Front housing of an air gripper, carrying two swinging jaws and guiding the crosshead that drives them. Datum: centre of the rear joint face, z forward.

- Jaws: 15.9 wide, on pins 6.006 x 33.5 at x ±24.5, z 18; their tails reach back to z 4.3. Pins must be locked yet removable; each has a locking groove 3.4 from its lower end.
- Pin load: 1,050 N in normal grip, 3,700 N if one jaw, standing parallel, stalls at 8 bar.
- Crosshead: 17.95 wide, 22 thick, front face travelling from z 19.1 to 27.4; side thrust 780 N, stalled 2,700 N.
- Bushing from behind: collar 44.96 to z 1.4, nose 31.5 to z 3.2, pushing forward with 1,200 N.
- Cylinder: 60 mm square, M5 x 12 screws at x ±16.5, y ±24, dowel 3 x 8 at (25, 12.5).
- Two M5 x 0.5 switches from below, at x −4.5, z 24 and x 0, z 14.
- Dry indoor use; 800 a year.

Jaws and crosshead share one slot, so the part becomes a flange with two cheeks. I mill it from 7075-T6 bar, ream both cheeks in line and hard anodise it for the sliding faces.

The slot is 16 mm wide and each cheek 9.25 mm thick. A groove 18 mm wide and 3.25 mm deep in each cheek guides the crosshead with 0.05 mm of play, and runs out in an arc at the rear.

The pivots leave 2.5 mm of wall outside each pin. Half of 1,050 N on two shear planes of 2.5 x 7 mm is 15 MPa, and about 53 MPa in a stall. Each pin bore ends on a shoulder in the lower cheek, with a 3.3 mm hole beneath for a drift. An M4 thread from the front takes the locking screw.

The bushing's collar is centred in a 45 mm recess, while its nose bears directly on the cheeks. The cylinder screws sink into the 8 mm flange, clear of the cheeks.

The model, in build123d:

```python
"""Fork housing. The origin is the centre of the rear joint face, z forward; only PIVOT_Z and the z in SWITCH_SEATS
count from the cylinder's rear face, CYLINDER_LENGTH behind it."""

from math import radians, tan
from build123d import *

WIDTH = 60
CORNER = 5.5
EDGE = 0.3
LEAD = 0.3
CYLINDER_LENGTH = 28
FLANGE = 8
FORK_LENGTH = 28
FORK_THICK = 34.5
SLOT = 16
WEB = 3
CHEEK_EDGE = 0.4
CHEEK_CORNER = 0.8
M5 = 5
M5_CLEAR = 5.5
M4 = 4
DRILL_POINT = 140
SCREW_PITCH = (33, 48)
SCREW_BORE, SCREW_SINK = 10, 5.2
DOWEL_AT = (25, 12.5)
DOWEL_HOLE, DOWEL_DRILL = 3.02, 5  # a slip fit, shut in by two blind holes
PIVOT_X, PIVOT_Z = 24.5, 46
PIVOT, PIVOT_PROUD = 6, 0.25
PIVOT_LENGTH = 33.5
PIVOT_DRILL, UNREAMED, KNOCK_OUT = 5.8, 0.5, 3.3  # the shoulder's hole, and one under it for a drift
LOCK_Y = -(FORK_THICK + SLOT) / 4  # a set screw in the lower cheek keeps each pivot pin on its shoulder
LOCK_THREAD = 8.5
GUIDE = 18
GUIDE_HIGH, GUIDE_END = 22.5, 8.3  # over both grooves' floors; they run out in an arc about this place in the fork
SWITCH_SEATS = ((-4.5, 52), (0, 42))  # x, z of "open" and "closed"
COLLAR = 45
COLLAR_SEAT = 1.5
NOSE_HOLE = 32
NOSE_SEAT = 3.2
SCREWS = [(x * SCREW_PITCH[0] / 2, y * SCREW_PITCH[1] / 2) for x, y in ((1, 1), (-1, 1), (-1, -1), (1, -1))]
DOWN = (Align.CENTER, Align.CENTER, Align.MAX)
UP = (Align.CENTER, Align.CENTER, Align.MIN)


def point(d):
    """Length of a drill's point."""
    return d / 2 / tan(radians(DRILL_POINT / 2))


def facing(origin, way):
    """A place on a face that looks this way; holes go in against it."""
    return Plane(origin, z_dir=way).location


def hole(d, depth, lead=0.0, pointed=False):
    """Cuts a hole at the current locations, with a lead-in chamfer and the drill's point if asked."""
    Cylinder(d / 2, depth, align=DOWN, mode=Mode.SUBTRACT)
    if lead:
        Cone(d / 2, d / 2 + lead, lead, align=DOWN, mode=Mode.SUBTRACT)
    if pointed:
        with Locations((0, 0, -depth)):
            Cone(0, d / 2, point(d), align=DOWN, mode=Mode.SUBTRACT)


def housing_outline():
    with BuildSketch() as outline:
        Rectangle(WIDTH, WIDTH)
        chamfer(outline.vertices(), CORNER)
    return outline.sketch


def guide_mouth():
    """The lead-in of the crosshead's grooves, on the cheeks' front faces."""
    with BuildSketch(Plane.XY.offset(FORK_LENGTH)) as mouth:
        RectangleRounded(GUIDE + 2 * LEAD, GUIDE_HIGH + 2 * LEAD, 1 + LEAD)
    return mouth.sketch


with BuildPart() as fork:
    extrude(housing_outline(), FLANGE)
    chamfer(fork.edges().group_by(Axis.Z)[0], EDGE)
    with Locations((0, 0, FLANGE)):
        Box(WIDTH, FORK_THICK, FORK_LENGTH - FLANGE, align=UP)
    with Locations((0, 0, WEB)):
        Box(WIDTH, SLOT, FORK_LENGTH, align=UP, mode=Mode.SUBTRACT)
    chamfer(fork.edges().group_by(Axis.Z)[-1].filter_by(Axis.Y), CHEEK_CORNER)
    # Bevels along the cheeks' front edges; the inner ones lead the jaws in
    with BuildSketch(Plane.YZ):
        with Locations([(side * y / 2, FORK_LENGTH) for side in (1, -1) for y in (SLOT, FORK_THICK)]):
            RegularPolygon(CHEEK_EDGE, 4)
    extrude(amount=WIDTH / 2, both=True, mode=Mode.SUBTRACT)
    # Guide grooves for the crosshead
    with BuildSketch(Plane.YZ):
        with Locations((0, GUIDE_END + FORK_LENGTH / 2)):
            SlotCenterToCenter(FORK_LENGTH, GUIDE_HIGH, rotation=90)
    extrude(amount=GUIDE / 2, both=True, mode=Mode.SUBTRACT)
    extrude(guide_mouth(), -1, taper=45, mode=Mode.SUBTRACT)
    with Locations([(x, y, FLANGE) for x, y in SCREWS]):
        hole(SCREW_BORE, SCREW_SINK)
        hole(M5_CLEAR, FLANGE)
    # Seat of the guide bushing, and the dowel's hole
    with Locations(facing((0, 0, 0), (0, 0, -1))):
        hole(COLLAR, COLLAR_SEAT, LEAD)
        hole(NOSE_HOLE, NOSE_SEAT)
    with Locations(facing((*DOWEL_AT, 0), (0, 0, -1))):
        hole(DOWEL_HOLE, DOWEL_DRILL, LEAD, pointed=True)
    with Locations([facing((x, FORK_THICK / 2, PIVOT_Z - CYLINDER_LENGTH), (0, 1, 0)) for x in (PIVOT_X, -PIVOT_X)]):
        hole(PIVOT, PIVOT_LENGTH - PIVOT_PROUD - UNREAMED, LEAD)
        hole(PIVOT_DRILL, PIVOT_LENGTH - PIVOT_PROUD)
        hole(KNOCK_OUT, FORK_THICK)
    # Threads of the pivots' set screws and of the switches
    with Locations([(x, LOCK_Y, FORK_LENGTH) for x in (PIVOT_X, -PIVOT_X)]):
        hole(M4, LOCK_THREAD, LEAD)
    with Locations([facing((x, -FORK_THICK / 2, z - CYLINDER_LENGTH), (0, -1, 0)) for x, z in SWITCH_SEATS]):
        hole(M5, FORK_THICK / 2, LEAD)

result = fork.part
```
